Design the bearing in the hub of a small free-turning rotor, 440 mm across. It runs on a fixed 3 mm ground stainless pin. The hub is a glued wooden stack 12 mm thick, and can be bored to suit, up to 6 mm. Measured from a plastic stop of 6 mm diameter below the rotor, a second stop stands 15 mm up, with a loose PTFE washer of 7 × 3.2 × 0.5 mm under it. The bearing, not the wood, should touch stop and washer, with 0.5 mm of end float. Lift presses it upwards with up to 2.5 N at about 1,000 rpm. There is no oil, and the rotor has to start in a light wind. Yearly need: twenty.

At 1,000 rpm a 3 mm pin slides at only 0.16 m/s, so a plain bearing is enough. Brass runs on stainless steel and machines cleanly.

The length follows from the stops: 15 mm less the washer and the float leaves 14 mm. Centred in the 12 mm hub, the tube stands 1 mm proud at each end and keeps the wood off the stops.

The bore is reamed to 3.1 mm. Its 0.1 mm of play lets the rotor tilt by 0.1 / 14, or 0.4°, which is 1.6 mm at the blade tip. I accept that for easy starting.

An outside diameter of 4.7 mm gives a 0.8 mm wall. After chamfers of 0.2 mm inside and out, the end face has 4.9 mm², so full lift presses on the washer with 0.5 MPa. Bore and outside are turned in one chucking, which keeps them concentric; the second end is then faced to length.

The part in FreeCAD (millimetres):

```python
"""Bearing tube. The origin lies at its middle, 7 mm above the lower stop when the tube rests there."""

import FreeCAD as App
import Part
from FreeCAD import Vector

TUBE_D, TUBE_BORE, TUBE_L, TUBE_CHAMFER = 4.7, 3.1, 14, 0.2


def mouths(part, d):
    """The edges at the ends of a bore, lowest first."""
    edges = [e for e in part.Edges if isinstance(e.Curve, Part.Circle) and abs(e.Curve.Radius - d / 2) < 1e-6]
    return sorted(edges, key=lambda e: e.CenterOfMass.z)


tube = Part.makeCylinder(TUBE_D / 2, TUBE_L, Vector(0, 0, -TUBE_L / 2))
tube = tube.makeChamfer(TUBE_CHAMFER, [e for e in tube.Edges if isinstance(e.Curve, Part.Circle)])
tube = tube.cut(Part.makeCylinder(TUBE_BORE / 2, TUBE_L + 2, Vector(0, 0, -TUBE_L / 2 - 1)))
tube = tube.makeChamfer(TUBE_CHAMFER, mouths(tube, TUBE_BORE))

result = tube
Part.show(result)
```
